An energy chain runs up the outside of a robot's arm and is held by two plastic clamps. Each clamp would stand on a folded cover of 1.9 mm sheet and dent it. Design what goes between clamp and cover: two a robot, 120 a year.

Datum: the middle of the clamp's foot, which is 112 × 28. Two M8 screws, 45 mm either side of the middle along the foot's length, run through clamp, your piece and cover into the arm. The cover's holes are 10 mm. Behind the sheet a plastic block, 112 × 34, backs it up. The cover's flat part is only 128 wide in the foot's direction at the upper clamp; across that, the sheet ends 27 mm from the middle at the lower one. The chain may tug with 200 N, 55 mm above the foot. Mist and chips.

The job is to spread a small foot over thin sheet. A flat plate of 126 × 52 just fits the cover's 128 mm flat, ends 1 mm inside its edge and has 126 × 52 = 6,550 mm² against the foot's 3,140. But the block backs the sheet over only 112 × 34 = 3,810 mm² of that, so the screws' pressure on the sheet falls by about 18%. The greater gain is at the foot's edges, which now press on the plate.

The tug makes 200 × 0.055 = 11 N m, which tries to rock the clamp over its short side. The plate reaches 12 mm past the foot there, but the block backs only the first (34 − 28) / 2 = 3 mm. It still keeps the foot's edge off the paint and spreads that edge load over the sheet. At 6.35 mm it is more than three times as thick as the cover, so it stays flat while the sheet follows it.

Two 9 mm holes, 90 apart, pass the M8 screws. I choose aluminium 5052, laser cut with corners of radius 4 and tumbled. It needs no paint, which a clamped joint would crush, and it doesn't rust in the mist.

The part in OpenSCAD (millimetres):

```openscad
// Clamp plate. It lies on the cover at z = 0, so the datum, under the clamp's foot, is at z = 6.35; the foot's length runs along y.

$fn = 96;

CLEAR_8 = 9;  // ISO 273, medium

CLAMP_BOLTS = [[0, -45], [0, 45]];
CLAMP_PLATE_T = 6.35;
CLAMP_PLATE = [52, 126];
CORNER_RADIUS = 4;

module rounded(size, radius) {
    offset(r = radius)
        square([size[0] - 2 * radius, size[1] - 2 * radius], center = true);
}

linear_extrude(height = CLAMP_PLATE_T)
    difference() {
        rounded(CLAMP_PLATE, CORNER_RADIUS);
        for (p = CLAMP_BOLTS)
            translate(p)
                circle(d = CLEAR_8);
    }
```
